Inside a ball screw actuator a steel piston slides 550 mm at up to 500 mm/s in a greased steel barrel with a 95 mm bore. This ring keeps the two steels apart. It sits on the piston's end, on a seat of 89.88 mm diameter and 30 mm length, between a 94 mm shoulder and the flange of the ball nut, which is screwed against the piston's end face. That flange must bear on the piston itself, not on the ring. The barrel and its contents can warm by 40 °C. 72 rings are wanted each year.

Heat rules out the obvious plastic ring. A closed acetal ring of this size grows about 110 × 10⁻⁶ × 95 × 40 = 0.42 mm, far more than a close running play. Phosphor bronze outgrows the steel barrel by only about 0.02 mm and runs well on greased steel.

The outside is 94.88 mm, which leaves 0.12 mm of play in the barrel; the 90 mm bore slips over the seat with the same play. That makes the wall 2.44 mm. The length is 29.5 mm on a 30 mm seat: the half millimetre of end play means the nut's flange always clamps on the piston and never on the ring.

It is turned and bored from bronze tube in one chucking, so both diameters run true. The edges have 0.5 mm chamfers, which help it into the barrel.

The part in CadQuery (millimetres):

```python
"""Wear ring. Bronze: a closed ring of plastic would outgrow its play in a warm barrel."""

import cadquery as cq

WIDE_FIT = 0.12
WEAR_BORE, WEAR_L, WEAR_PLAY = 90, 30, 0.5      # the ring has end play in its seat, so the nut's flange bears on the piston
BARREL_BORE = 95


def sleeve(outside, bore, length, edge=0.0):
    piece = cq.Workplane("XY").circle(outside / 2).circle(bore / 2).extrude(length)
    if edge:
        piece = piece.edges("%CIRCLE").chamfer(edge)
    return piece


result = sleeve(BARREL_BORE - WIDE_FIT, WEAR_BORE, WEAR_L - WEAR_PLAY, 0.5)
```
